An oven's bottom heating element hangs under the cavity floor, and insulating wool is wrapped around the whole cavity. Something has to keep the wool away from the element.

Datum: the underside of the cavity floor, its centre line, and the front frame's face.

- The element reaches 173.3 mm to each side and from 48 to 374 mm back. Its two legs run on to the rear, 15 mm off centre.
- The element's front rest is the lowest point, 19.1 mm down.
- The floor is flat out to 218 mm each side, except for a shallow well in the middle.
- The front frame's rim ends 20 mm back; the cavity back's rim begins at 398.
- 48 mm of height is free below the floor, once the wool has its 25.
- The element glows at about 550 °C. The only load is the wool's light pressure.
- The oven is close to its mass limit.
- One per oven, 100,000 a year.

Only wool presses on this piece, so it can be thin: 0.5 mm DC01EK, the enamelling grade, folded in a progressive die, welded under the floor and enamelled with the cavity. At 0.8 mm it would weigh about 0.4 kg more.

It is a shallow tray, 360 mm wide, with a 16 mm flange along each side for spot welds. The inside is 20 mm deep. That clears the element's rest by 0.9 mm and the element's sides by about 6, and leaves most of the height below free.

The tray runs from 21 to 397 mm back, 1 mm clear of the rims at both ends. The ends stay open: the element's legs leave at the rear, and four straight folds are all the die has to make. The bends have a 1 mm inner radius, twice the sheet.

The part in OpenSCAD (millimetres):

```openscad
// Element cover. Z counts up from 77.2 mm below the underside of the cavity floor; X and Y start at the brief's datum.

$fn = 96;

SHEET = 0.8;
THIN = 0.5;
FLANGE = 20;
CAV_H = 360;
CAV_D = 410;
CAV_Z = 258;
FLOOR = CAV_Z - CAV_H / 2;
LAP = 12;
ELEMENT_OFF = 15;
LOWER_Z = FLOOR - SHEET - ELEMENT_OFF;
// the cover under the bottom element
PAN_X = 180;
PAN_Z = LOWER_Z - 5 - THIN;

top = FLOOR - SHEET - THIN;
start = FLANGE + 1;
end = CAV_D - LAP - 1;
r = 2 * THIN;

// the bends, without the free edges of the flanges
floor_x = PAN_X - THIN - r;
floor_z = PAN_Z + THIN + r;
flange_x = PAN_X + r;
flange_z = top - r;

// quarter circle as a list of points, from angle a to angle b
function bend(x, z, radius, a, b) =
    let (n = $fn / 4)
    [for (i = [0 : n])
        let (t = a + (b - a) * i / n)
        [x + radius * cos(t), z + radius * sin(t)]];

section = concat(
    [[-PAN_X - 16, top]],
    bend(-flange_x, flange_z, r, 90, 0),
    bend(-floor_x, floor_z, r + THIN, 180, 270),
    bend(floor_x, floor_z, r + THIN, 270, 360),
    bend(flange_x, flange_z, r, 180, 90),
    [[PAN_X + 16, top], [PAN_X + 16, top + THIN]],
    bend(flange_x, flange_z, r + THIN, 90, 180),
    bend(floor_x, floor_z, r, 360, 270),
    bend(-floor_x, floor_z, r, 270, 180),
    bend(-flange_x, flange_z, r + THIN, 0, 90),
    [[-PAN_X - 16, top + THIN]]
);

translate([0, end, 0])
    rotate([90, 0, 0])
        linear_extrude(height = end - start)
            polygon(section);
```
